- Job: carries a 400 V contactor on an earthed steel panel and insulates it.
- Datum: centre of the panel face, z away from the panel.
- Panel: M5 screws on a 75 mm square.
- Magnet core: 60 × 18 mm, underside at z 14, on a pad squeezed to 2.1 mm that pushes down with 120 N. Its ears reach x ±40 at z 32 to 41.
- Housing above: flat joint at z 53, M4 threads at (±38.5, ±25.5).
- Two coil bars on that joint: M3 threads at (±20.2, ±25.2).
- Sliding arms, 9 mm wide, at x 0 and both y ends; their undersides travel from z 26.5 to 20.5.
- Four contact plates, undersides at z 28, held by M4 screws from below at (±19.4, ±38). Each plate's outer end slopes down at 25° and takes an M4 terminal screw from above, square to the slope, whose tip reaches (±26.4, ±38) at z 22.1.
- Relay bracket: seat at z 9, M4 threads at (±5, -39.5).
- The coil inside gives off 4.5 W.
- Footprint at most 100 × 100 mm; 50,000 a year.

Live metal, coil heat and ten threads in one piece call for phenolic, compression moulded round brass inserts: six M4 and four M3. All main walls have 1° draft, and nearly everything opens upwards.

- The flange is 89 × 91 × 8 mm, which puts material round the 75 mm hole square.
- The core's pocket has its floor at z 11.9, the squeezed pad's underside. It leaves 0.35 mm a side at its mouth.
- Windows in both x sides run from z 22.5 to the top. They pass the core's ears and let coil heat out.
- Slots at both y ends guide the arms. Draft narrows them to about 0.2 mm a side at the arm's foot when it is down. They end at z 19.5, 1 mm below the arm's lowest point.
- Four pillars rise to z 28. They are hollow from below, with a 3.5 mm roof, so short M4 screws reach the plates.
- Round posts with webs carry the coil-bar inserts.

CAD program (build123d, mm):

```python
"""Base."""

from math import radians, tan
from build123d import *

DRAFT = 1
UP = (Align.CENTER, Align.CENTER, Align.MIN)
DOWN = (Align.CENTER, Align.CENTER, Align.MAX)
CUT = Mode.SUBTRACT
SIDES = (-1, 1)
CLOSE_HOLE = 4.3
INSERT_D, INSERT_L = {2.5: 3.8, 3: 4.6, 4: 6}, 7.5  # DIN 16903, closed
FLANGE_X, FLANGE_Y, FLANGE_H = 44.5, 45.5, 8
MOUNT_PITCH, MOUNT_D = 75, 5.5  # panel face: ISO 273 holes for M5
BASE_H, FLOOR = 53, 4
WING_Y, TOWER_X, TOWER_Y = 31.3, 34.7, 34
ROOM_X, ROOM_Y, WING_ROOM_X = 31, 28.5, 38.5
WINDOW = [(16.5, BASE_H), (16.1, 33.5), (6.5, 22.5)]  # half width, height
PILLAR_X, PILLAR_H, PILLAR_ROOF = (14, 26), 28, 3.5
BODY_SCREW_X, BODY_SCREW_Y = 38.5, 25.5
STROKE = 6
WIPE = 2
STACK = 18
MAGNET_X = 30
CORE_Z, CORE_H, ARMATURE_H, CUSHION_T = 14, 31, 18, 3
CUSHION_Z = CORE_Z - 0.7 * CUSHION_T  # squeezed by 30 %, the pad presses the core up with about 120 N; the housing above holds it down
ARMATURE_Z = CORE_Z + CORE_H + STROKE
CARRIER_Z = ARMATURE_Z + ARMATURE_H
PLATE_W = 8
PLATE_T = 1.5
AUX_Y = 38
AUX_FIXING_X = 19.4
SMALL_TIP_H = 1
KNEE_X = 24.2
AUX_Z = PILLAR_H + PLATE_T
AUX_BRIDGE_Z = AUX_Z + 2 * SMALL_TIP_H + STROKE - WIPE
ARM_X = 4.5
ARM_Z = AUX_BRIDGE_Z - 9 - CARRIER_Z
BAR_SCREW = (20.2, 25.2)
BRACKET_Z = 9
BRACKET_SCREWS = [(-5, -39.5), (5, -39.5)]


def pm(half, middle=0):
    return middle - half, middle + half


def lean(height):
    return height * tan(radians(DRAFT))


def drafted(outline, span, axis="z", mode=Mode.ADD, draft=DRAFT):
    """Extrudes an outline along an axis from span[0] to span[1], narrowing by the draft."""
    plane, way = {"x": (Plane.YZ, 1), "y": (Plane.XZ, -1), "z": (Plane.XY, 1)}[axis]
    start, end = (way * s for s in span)
    face = outline.faces()[0]
    solid = Solid.extrude_taper(face, (0, 0, abs(end - start)), draft) if draft else Solid.extrude(face, (0, 0, abs(end - start)))
    return add(plane * Pos(0, 0, start) * (solid if end > start else solid.mirror(Plane.XY)), mode=mode)


def block(x, y, z, axis="z", r=0, mode=Mode.ADD, draft=DRAFT):
    """A drafted block between limits; it is widest at the first limit on its axis."""
    span, u, v = {"x": (x, y, z), "y": (y, x, z), "z": (z, x, y)}[axis]
    return prism([(u[0], v[0]), (u[1], v[0]), (u[1], v[1]), (u[0], v[1])], span, axis, r, mode, draft)


def prism(points, span, axis="z", r=0, mode=Mode.ADD, draft=DRAFT):
    anticlockwise = sum(a[0] * b[1] - a[1] * b[0] for a, b in zip(points, points[1:] + points[:1])) > 0
    with BuildSketch() as outline:
        Polygon(*(points if anticlockwise else points[::-1]), align=None)
        if r:
            fillet(outline.vertices(), r)
    return drafted(outline.sketch, span, axis, mode, draft)


def boss(at, d, span, axis="z", mode=Mode.ADD, draft=DRAFT):
    with BuildSketch() as outline:
        with Locations(at):
            Circle(d / 2)
    return drafted(outline.sketch, span, axis, mode, draft)


def bore(at, d, span, axis="z"):
    return boss(at, d, span, axis, CUT, draft=0)


def make_ring(outside, inside, height):
    with BuildPart() as ring:
        Cylinder(outside / 2, height, align=UP)
        Cylinder(inside / 2, height, align=UP, mode=CUT)
    return ring.part


def insert_room(d):
    with BuildPart() as room:
        Cylinder(INSERT_D[d] / 2, INSERT_L, align=DOWN)
        with Locations((0, 0, -4.5)):
            add(make_ring(INSERT_D[d], INSERT_D[d] - 0.6, 1.5), mode=CUT)
    return room.part


CORNERS = [(sx, sy) for sy in SIDES for sx in SIDES]
BASE_INSERTS = [Pos(sx * BODY_SCREW_X, sy * BODY_SCREW_Y, BASE_H) for sx, sy in CORNERS] + [Pos(x, y, BRACKET_Z) for x, y in BRACKET_SCREWS]
BAR_INSERTS = [Pos(sx * BAR_SCREW[0], sy * BAR_SCREW[1], BASE_H) for sx, sy in CORNERS]

with BuildPart() as base:
    block(pm(FLANGE_X), pm(FLANGE_Y), (0, FLANGE_H), r=7)
    block(pm(FLANGE_X), pm(WING_Y), (0, BASE_H), r=5)
    block(pm(TOWER_X), pm(TOWER_Y), (0, BASE_H), r=2.5)
    block(pm(ROOM_X), pm(ROOM_Y), (BASE_H, FLOOR), r=2, mode=CUT)
    block(pm(WING_ROOM_X), pm(20), (BASE_H, FLOOR), r=2, mode=CUT)
    prism(WINDOW + [(-y, z) for y, z in WINDOW[::-1]], pm(FLANGE_X), "x", mode=CUT, draft=0)
    # cradle of the core
    block(pm(WING_ROOM_X), pm(STACK / 2 + 3.5), (FLOOR, CORE_Z + 2))
    with PolarLocations(0, 2):
        block((MAGNET_X - 1.5, WING_ROOM_X + 1), pm(STACK / 2 + 3), (CORE_Z, WINDOW[2][1]))
    block(pm(MAGNET_X + 0.35), pm(STACK / 2 + 0.35), (WINDOW[2][1], CUSHION_Z), mode=CUT)
    with GridLocations(MOUNT_PITCH, MOUNT_PITCH, 2, 2):
        boss((0, 0), MOUNT_D + 2 * lean(FLANGE_H), (FLANGE_H, 0), mode=CUT)
        with Locations((0, 0, FLANGE_H)):
            Cone(MOUNT_D / 2, MOUNT_D / 2 + 0.8, 0.8, align=DOWN, mode=CUT)
    block(pm(ARM_X + 0.8), pm(FLANGE_Y), (BASE_H, CARRIER_Z + ARM_Z - STROKE - 1), mode=CUT)  # guides of the carrier
    with PolarLocations(0, 2):
        for s in SIDES:
            boss((s * BAR_SCREW[0], BAR_SCREW[1]), 9, (FLOOR, BASE_H))  # post of the coil bar and its web
            block(pm(3.5, s * BAR_SCREW[0]), (BAR_SCREW[1], TOWER_Y - 1), (FLOOR, BASE_H))
            block([s * x for x in PILLAR_X], (ROOM_Y + 1, FLANGE_Y), (0, PILLAR_H))
            notch = [(KNEE_X - 0.5, PILLAR_H), (KNEE_X + 0.1, 26), (KNEE_X + 0.2, 22.5), (PILLAR_X[1], 20.5), (PILLAR_X[1], PILLAR_H)]
            prism([(s * x, z) for x, z in notch], (AUX_Y - PLATE_W / 2 - 0.3, FLANGE_Y), "y", mode=CUT, draft=0)  # clears the terminal screw
            boss((s * AUX_FIXING_X, AUX_Y), 8.2, (0, PILLAR_H - PILLAR_ROOF), mode=CUT)
            bore((s * AUX_FIXING_X, AUX_Y), CLOSE_HOLE, (0, PILLAR_H))
    block(pm(10.5), (-44.5, -ROOM_Y - 2), (FLANGE_H, BRACKET_Z))
    with Locations(*BASE_INSERTS):
        add(insert_room(4), mode=CUT)
    with Locations(*BAR_INSERTS):
        add(insert_room(3), mode=CUT)

result = base.part
```
